- Ground contact at each end of a cargo drone's two skids.
- Datum: the skid's cut end. The skid is a level tube, 20 mm outside and 16 mm inside, open at the end.
- A metal fitting, 25 mm in diameter on the same axis, starts 143 mm in. It must stay off the floor.
- Load: 0.43 kN standing, 0.86 kN in a firm landing.
- Rock, wet grass, concrete, sun and frost. It must stay on when dragged, and be replaceable in the field.
- 320 a year.

A foot that cushions, grips and can be changed by hand points to moulded rubber; EPDM stands up to weather and frost. It is pushed on: the 19.4 mm bore stretches 3% over the tube and grips 40 mm of it.

At 42 mm in diameter it lifts the tube's axis 21 mm, so the 25 mm fitting clears flat ground by 8.5 mm. That leaves about 11 mm of rubber under the tube to take the landing.

A 6 mm lip covers the cut end and stops the foot from riding up the skid. Its 17 mm hole leaves the tube open, so water drains, and the moulding mandrel has a second support there.

The lip holds one way only. When the drone is dragged along its skids, the ground pulls the rear feet outward with about 0.8 × 0.43 = 0.34 kN. The stretch squeezes the tube with about 0.15 kN (rubber of 4 MPa), so on a damp tube, at a friction of 0.5, squeeze and weight alone hold only 0.5 × (0.15 + 0.43) = 0.29 kN, and a foot could come off. So each foot has a 4.8 mm cable tie of black, weatherproof nylon in its waist, head up, drawn to 100 N with a hand tool. That presses on the waist with 2π × 100 N = 0.63 kN. The ring of rubber bears part of this itself; about 10/17.5 of it, 0.36 kN, reaches the tube and brings the hold to 0.5 × (0.15 + 0.36 + 0.43) = 0.47 kN. To change a foot in the field, the tie is cut and a new one drawn the same way. The tie is bought, one for each foot; the model below is the rubber alone.

The inner end tapers to 26 mm, which helps it slide over stones. A waist of 35 mm splits the tread into two bands and keeps the tie in place between them. It is pressed between two halves round the mandrel.

The part in FreeCAD (millimetres):

```python
"""Foot. Its axis is z, from the inner end at z = 0; the skid's cut end lies at z = 40, against the lip."""

import FreeCAD as App
import Part
from FreeCAD import Vector
from math import sin, tan

FOOT_D, FOOT_WAIST, FOOT_L, FOOT_LIP, FOOT_GRIP = 42, 35, 46, 6, 19.4


def outline(*corners):
    """A face in the xz plane through corners (x, z) or (x, z, radius)."""
    spots, edges, ends = [Vector(c[0], 0, c[1]) for c in corners], [], []
    for k, corner in enumerate(corners):
        p = spots[k]
        if len(corner) < 3 or not corner[2]:
            ends.append((p, None, p))
            continue
        a, b = (spots[k - 1] - p).normalize(), (spots[(k + 1) % len(spots)] - p).normalize()
        half, r = a.getAngle(b) / 2, corner[2]
        ends.append((p + a * (r / tan(half)), p + (a + b).normalize() * (r / sin(half) - r), p + b * (r / tan(half))))
    for (start, middle, end), (following, _, _) in zip(ends, ends[1:] + ends[:1]):
        if middle is not None:
            edges.append(Part.Arc(start, middle, end).toShape())
        if (following - end).Length > 1e-6:
            edges.append(Part.LineSegment(end, following).toShape())
    return Part.Face(Part.Wire(edges))


def turned(*corners):
    """A solid of revolution about z, through corners (r, z)."""
    return outline(*corners).revolve(Vector(0, 0, 0), Vector(0, 0, 1), 360)


FOOT_BORE = [(FOOT_GRIP / 2, 0), (FOOT_GRIP / 2, FOOT_L - FOOT_LIP), (8.5, FOOT_L - FOOT_LIP), (8.5, FOOT_L)]


def make_foot():  # a 4.8 mm cable tie in its waist, head up, keeps it on the skid
    r, waist = FOOT_D / 2, FOOT_WAIST / 2
    return turned(*FOOT_BORE[::-1], (13, 0), (r, 7, 3), (r, 17, 3), (waist, 21, 2), (waist, 26, 2), (r, 30, 3), (r, FOOT_L, 4))


result = make_foot()
Part.show(result)
```
